- Purpose: end stop for a lift carriage, should its limit switch fail. One sits at each end of both mast channels, 160 a year.
- A hardened carriage roller, 101.2 mm in diameter, runs into it. Datum: the roller's centre at the end of travel.
- The stop mounts on the channel's web, which is 19 mm thick. The roller's full diameter lies 7 to 31 mm off the web.
- Contact must come 50.6 mm from the datum, along the channel.
- The channel is 101.6 mm wide inside and ends at least 100 mm from the datum. A wear strip on the web ends at 45 mm.
- Force: up to 10 kN along the channel, half of what the lift can push.
- The carriage is threaded in from one end of the channels, so the stops at that end go on afterwards.

The carriage has to pass one end of the channels before the stops there go on, so the stop is a block screwed to the web, not a welded one. It is cut from 15.9 mm S235 plate, 80 × 44 mm.

The thickness decides whether it works at all: the roller starts 7 mm off the web, so this plate catches it over 9 mm. A 6 mm plate would meet only the roller's chamfered edge. At 44 mm, the block ends 94.6 mm from the roller's centre, inside the channel's 100. Its front edge stays 5.6 mm clear of the wear strip.

Two M8 screws share 10 kN, about 5 kN each, or 137 MPa on the thread's stress area. They sit 22 mm to either side of the middle, with their heads 15 mm behind the contact edge. Mild steel is softer than the roller, so a hard hit marks the cheap part.

The model, in FreeCAD:

```python
"""Mast stop.

The origin is the middle of the face that lies on the web, 72.6 mm along the channel from the roller's centre.
x runs across the channel, y along it and z away from the web.
"""

import FreeCAD as App
import Part
from FreeCAD import Vector

T16 = 15.88
CLEAR = {3: 3.4, 4: 4.5, 5: 5.5, 6: 6.6, 8: 9, 10: 11, 12: 13.5, 16: 17.5}  # ISO 273
STOP_BLOCK, STOP_BLOCK_HOLES = (80, 44), 44
SIDES = (-1, 1)


def grid(centre, size):
    """The corners of a rectangle of holes; a size of 0 gives a pair."""
    return sorted({(centre[0] + i * size[0] / 2, centre[1] + j * size[1] / 2) for i in SIDES for j in SIDES})


def holes(d, points, depth):
    return [Part.makeCylinder(d / 2, depth, Vector(x, y, 0)) for x, y in points]


length, width = STOP_BLOCK
stop = Part.makeBox(length, width, T16, Vector(-length / 2, -width / 2, 0))
corners = [e for e in stop.Edges if abs(e.BoundBox.ZLength - T16) < 0.01]
stop = stop.makeFillet(3, corners)
stop = stop.cut(holes(CLEAR[8], grid((0, 0), (STOP_BLOCK_HOLES, 0)), T16))

result = stop
Part.show(result)
```
